A bought swivel caster is too tall to fit under the floor plate of our delivery robot, so it needs a raised seat that stands on the plate over a hole. You are designing that seat. Heights are from the plate's top face, and positions from the swivel axis.

The hole is 102 mm across. The plate has 5.5 mm screw holes at a radius of 61 mm, at -30, 120 and 225 degrees. The caster's plate is 56 mm square with four M5 screws on a 42 mm square, and its top face must lie at 25 mm. The wheel trails 20 mm and sweeps a 96 mm circle.

A steel wall stands 56 mm from the axis, at 180 degrees on two corners of the robot and at 270 degrees on the others. Above there is 60 mm of room.

When the laden robot is pushed sideways, one caster may carry 500 N. We need 12,000 a year, four to a robot.

At 12,000 a year a die pays, and a round cup with its ears and bosses comes out of it in one piece. The metal is A380 aluminium.

The cup continues the plate's 102 mm hole upward, so the wheel's 96 mm circle keeps 3 mm all round. The side wall is 3 mm at its foot, which puts its outside at 54 mm, 2 mm short of the steel wall. The roof is 3.5 mm thick with its underside at 25 mm, where the caster's plate bears and spreads the 500 N.

The three ears lie symmetrically about the 45 degree line. Both the 180 and the 270 degree side stay free of ears, so the same cup fits every corner.

Bosses above the roof give the caster's M5 threads 9 mm of length, and the ears are 8 mm high for theirs. All seven holes are drilled and tapped after casting. A small flat on the rim takes the gate. It lies at 270 degrees and reaches 54.2 mm from the axis, which leaves 1.8 mm to the steel wall on two corners, so the gate's stub is trimmed to 1 mm or less.

The part in build123d (millimetres):

```python
"""Caster cup."""

import math
from build123d import *

DRAFT = 1
PLATE_Z = 42
PLATE_T = 5
PLATE_TOP = PLATE_Z + PLATE_T
CASTER_H = 72
CASTER_HOLES = 42
CUP_BORE, CUP_WALL, CUP_EAR_R, CUP_EARS = 102, 3, 61, (-30, 120, 225)
CUP_GATE = (12, 2.4, 0.5, 4)  # a flat land for the gate, by width, depth, corner and height
M5 = 5
BOTH = (-1, 1)
DOWNWARD = (0, 0, -1)


def tan(degrees):
    return math.tan(math.radians(degrees))


def peg(at, way, length, d, draft=0.0):
    """A round boss, pin or hole: d across at its start, widening by the draft."""
    plane = Plane(at, z_dir=way)
    return Solid.make_cone(d / 2, d / 2 + length * tan(draft), length, plane) if draft else Solid.make_cylinder(d / 2, length, plane)


def rounded(points, radius=0):
    """A polygon with one corner radius, or one for each corner."""
    radii = radius if isinstance(radius, (list, tuple)) else [radius] * len(points)
    corners, runs = [Vector(p) for p in points], []
    for k, (here, r) in enumerate(zip(corners, radii)):
        back, on = (corners[k - 1] - here).normalized(), (corners[(k + 1) % len(corners)] - here).normalized()
        half = math.radians(back.get_angle(on)) / 2
        reach = r / math.tan(half)
        runs.append((here + back * reach, here + (back + on).normalized() * (r / math.sin(half) - r), here + on * reach))
    edges = []
    for run, following, r in zip(runs, runs[1:] + runs[:1], radii):
        edges += [Edge.make_three_point_arc(*run)] if r else []
        edges.append(Edge.make_line(run[2], following[0]))
    return Wire(edges)


def oblong(width, height, radius):
    return rounded([(sx * width / 2, sy * height / 2) for sx, sy in ((-1, -1), (1, -1), (1, 1), (-1, 1))], radius)


def tapered(plane, width, height, radius, depth, draft):
    """A rounded rectangle that widens by the draft as it leaves its plane."""
    grow = abs(depth) * tan(draft)
    return Solid.make_loft([plane * oblong(width, height, radius), plane.offset(depth) * oblong(width + 2 * grow, height + 2 * grow, radius and radius + grow)], True)


def at(point, way=(0, 0, 1)):
    """A place whose z points that way."""
    return Plane(point, z_dir=way).location


def from_below(spots, z):
    return [at((x, y, z), DOWNWARD) for x, y in spots]


def polar(radius, degrees):
    return radius * math.cos(math.radians(degrees)), radius * math.sin(math.radians(degrees))


def grid(size, at=(0, 0)):
    return [(at[0] + sx * size[0] / 2, at[1] + sy * size[1] / 2) for sx in BOTH for sy in BOTH]


def caster_cup_casting():
    bore, top = CUP_BORE / 2, CASTER_H - PLATE_TOP
    with BuildPart() as p:
        with BuildSketch(Plane.XZ):
            Polygon((bore, 0), (bore + CUP_WALL, 0), (bore + CUP_WALL - 1.2, top), (bore - 1.5, top + 3.5), (14, top + 3.5), (14.2, top), (bore - 3, top), (bore - 1.2, top - 2), align=None)
        revolve(axis=Axis.Z)
        for ear in CUP_EARS:
            add(tapered(Plane.XY.rotated((0, 0, ear)).shift_origin((*polar(CUP_EAR_R - 1.5, ear), 0)), 15, 13, 5, 8, -2))
        add([peg((x, y, top + 9), (0, 0, -1), 6, 9.5, 3) for x, y in grid((CASTER_HOLES, CASTER_HOLES))])
        fillet(p.edges(Select.NEW), 1)
        add(tapered(Plane((0, 1 - bore - CUP_WALL, 0)), *CUP_GATE, -DRAFT))
    return p.part


with BuildPart() as p:
    add(caster_cup_casting())
    with Locations(*from_below([polar(CUP_EAR_R, ear) for ear in CUP_EARS], 0), *from_below(grid((CASTER_HOLES, CASTER_HOLES)), CASTER_H - PLATE_TOP)):
        Hole(M5 / 2, 9)

result = p.part
```
